The front axle of a toy car is driven by a gear just outside the frame. Datum: the frame wall's outer face, distances outward along the axle.

- Axle: plain steel rod, 1.985 to 2.035 mm, 20 mm above the floor. The axle set floats endways by 0.6 mm.
- A belt pulley on the same rod has its inner face at 6.85 mm in mid-float. This gear spaces it from the wall, and its inner end may touch the wall at one end of the float.
- Pinion: 10 teeth, module 0.5, 20°, profile shift +0.3, tip diameter 6.3 mm, root 3.8 mm, from 0.95 to 5.95 mm. Centres 14.54 mm, varying from 14.35 to 14.75.
- Reduction 4.8 to 1; at least 6 mm clear of the floor.
- Torque: 6.9 mN·m with the motor stalled, 17 mN·m by hand.
- 50,000 a year.

Ten teeth and a 4.8 reduction give 48 teeth. They are shifted in by 0.5 module, so the pair runs at 14.54 mm with a little backlash. At 24.75 mm over the tips, the gear clears the floor by 7.6 mm.

It is one acetal moulding. The teeth are 2 mm wide and carry only 17 / 12 = 1.4 N by hand. They sit 1.2 mm from the hub's inner end, so they stay off the wall when the hub touches it. The 5 mm hub is 6.55 mm long and spaces the pulley.

The bore slides at 2.05 mm and grips on a 1.92 ± 0.032 mm land, 1.6 mm long. At a mean 0.09 mm of interference that holds about 107 mN·m. At the loosest, 0.033 mm, it holds about 39, and still 19.5 once the acetal has relaxed by half: enough for the motor and for the 17 by hand. A 1.94 mm land with the same limits would have only 0.013 mm at the loosest and hold about 15: enough for the motor but short of the 17 by hand, when the hub would slip on the rod.

The part in CadQuery (millimetres):

```python
"""Axle gear. z = 0 is the hub's inner end, 0.3 mm outside the frame wall in mid-float; z points outward."""

from math import acos, cos, pi, radians, sin, tan
import cadquery as cq

DRAFT = 0.6  # degrees, on the hub; the teeth and the bore have none
LEAD_IN = 0.3
INNER_R = 0.5  # in hidden corners of the mouldings
SLIP_BORE, PRESS_BORE = 2.05, 1.92  # the land holds against a turn by hand even at its loosest
END_FLOAT = 0.6
CHANNEL_W = 22.5
MODULE, PRESSURE_ANGLE = 0.5, 20
GEAR_TEETH = 48
GEAR_SHIFT = -0.5
GEAR_ADDENDUM = 1.25
TOOTH_DEPTH = 2.5
TOOTH_THINNING = 0.04
GEAR_W, GEAR_SETBACK = 2, 1.2
GEAR_HUB_D, GEAR_GRIP = 5, 1.6  # the hub reaches out to the pulley
PULLEY_W = 3.8
BELT_X = 20  # one belt on each side, this far from the car's middle
GEAR_X = CHANNEL_W / 2 + END_FLOAT / 2
GEAR_HUB_L = BELT_X - PULLEY_W / 2 - GEAR_X


def polar(r, angle):
    return r * cos(angle), r * sin(angle)


def turned(corners):
    """A solid of revolution about z from corners (radius, z)."""
    return cq.Workplane("XZ").polyline(corners).close().revolve(360, (0, 0, 0), (0, 1, 0))


def pressed_bore(z0, z1, grip, d=PRESS_BORE):
    """The room of a hub's bore: a lead-in at each end, a slip fit from z0, and the land that grips at z1."""
    slip, land, end = SLIP_BORE / 2, d / 2, z1 - LEAD_IN
    return turned([(0, z0), (slip + LEAD_IN, z0), (slip, z0 + LEAD_IN), (slip, end - grip - LEAD_IN), (land, end - grip), (land, end),
                   (land + LEAD_IN, z1), (0, z1)])


def tooth_outline(plane, teeth, shift, addendum):
    """Involute teeth with round roots, drawn on a workplane; the first points along +x."""
    alpha, pitch_r, step = radians(PRESSURE_ANGLE), MODULE * teeth / 2, 2 * pi / teeth
    base_r, tip_r = pitch_r * cos(alpha), pitch_r + MODULE * (addendum + shift)
    root_r = tip_r - MODULE * TOOTH_DEPTH
    thickness = MODULE * (pi / 2 + 2 * shift * tan(alpha)) - TOOTH_THINNING
    start_r = max(base_r, root_r + 0.3 * MODULE)
    radii = [start_r + (tip_r - start_r) * f for f in (0, 0.15, 0.4, 0.7, 1)]
    flank = [(r, thickness / 2 / pitch_r + tan(alpha) - alpha - tan(acos(base_r / r)) + acos(base_r / r)) for r in radii]
    outline = plane.moveTo(*polar(start_r, -flank[0][1]))
    for middle in (k * step for k in range(teeth)):
        rising = [polar(r, middle - half) for r, half in flank]
        falling = [polar(r, middle + half) for r, half in reversed(flank)]
        outline = (
            outline.spline(rising[1:], includeCurrent=True)
            .threePointArc(polar(tip_r, middle), falling[0])
            .spline(falling[1:], includeCurrent=True)
            .threePointArc(polar(root_r, middle + step / 2), polar(start_r, middle + step - flank[0][1]))
        )
    return outline.close()


hub_r, slope = GEAR_HUB_D / 2, tan(radians(DRAFT))
hub = turned([(0, 0), (hub_r - GEAR_SETBACK * slope, 0), (hub_r, GEAR_SETBACK),
              (hub_r - (GEAR_HUB_L - GEAR_SETBACK) * slope, GEAR_HUB_L), (0, GEAR_HUB_L)])

gear = (
    tooth_outline(cq.Workplane("XY").workplane(offset=GEAR_SETBACK), GEAR_TEETH, GEAR_SHIFT, GEAR_ADDENDUM)
    .extrude(GEAR_W)
    .union(hub)
)
roots = cq.selectors.BoxSelector((-1, -1, GEAR_SETBACK - 0.1), (1, 1, GEAR_SETBACK + GEAR_W + 0.1))
gear = gear.edges(roots).fillet(INNER_R)
gear = gear.cut(pressed_bore(0, GEAR_HUB_L, GEAR_GRIP))

result = gear
```
